- Core sheet of a servo motor's rotor: carries the magnets and turns the shaft.
- Shaft: seat of 24.04 mm with a keyway 4.1 wide and 1.6 deep.
- Magnets: ten round the core in each of two rows, with backs of 22.7 mm radius and gaps of 1.2 mm between neighbours. To calm cogging, the second row must stand 3° from the first.
- The whole core is 53 mm long, of 106 sheets in two equal stacks, one for each row.
- Peak torque 8.92 N m; half a pole's flux is about 0.3 mWb. Weight far from the axis is welcome, as the rotor needs inertia.
- One cutting die is to serve both rows. 2,120,000 sheets a year.

One die for two rows means that the sheet itself must hold the offset. I set the gaps between the poles at 16.5° from the tongue, where 18° would be symmetrical. Turned over, the same sheet puts them at 19.5°, so the rows stand 3° apart.

The sheet is 0.5 mm M400-50A, stamped with bore, tongue and rim at one stroke. The bore is 24.00 mm, 0.04 tight on the shaft. The tongue is 4 mm wide and 1.2 high; at peak torque it carries about 780 N on some 34 mm² of flank, or 23 MPa.

Ten nibs, 0.6 mm high and 1.1 wide, stand in the gaps and place the magnets while the adhesive sets. The ring between bore and rim is 10.7 mm deep. The flux needs far less, at 0.3 mWb/(10.7 × 53 mm²) = 0.5 T, but I leave the steel in because it adds inertia.

The part in build123d (millimetres):

```python
"""Rotor lamination. The poles stand half the skew off the tongue, so a stack that is turned over gives the second row"""

from build123d import *

SHEET = 0.5
POLES, SKEW, ROTOR_D, BAND_T = 10, 3, 53, 0.3
MAGNET_T = 3.5
MAGNET_GAP = 1.2
NIB_H = 0.6
CORE_SEAT_D = 24
TONGUE_W = 4
TONGUE_H = 1.2
CORE_R = ROTOR_D / 2 - BAND_T - MAGNET_T
NIB_W = MAGNET_GAP - 0.1

with BuildPart() as part:
    with BuildSketch():
        Circle(CORE_R)
        with PolarLocations(CORE_R, POLES, 180 / POLES - SKEW / 2):
            RectangleRounded(2 * NIB_H, NIB_W, 0.25)
        Circle(CORE_SEAT_D / 2, mode=Mode.SUBTRACT)
        with Locations((CORE_SEAT_D / 2, 0)):
            RectangleRounded(2 * TONGUE_H, TONGUE_W, 0.4)
    extrude(amount=SHEET)

result = part.part
```
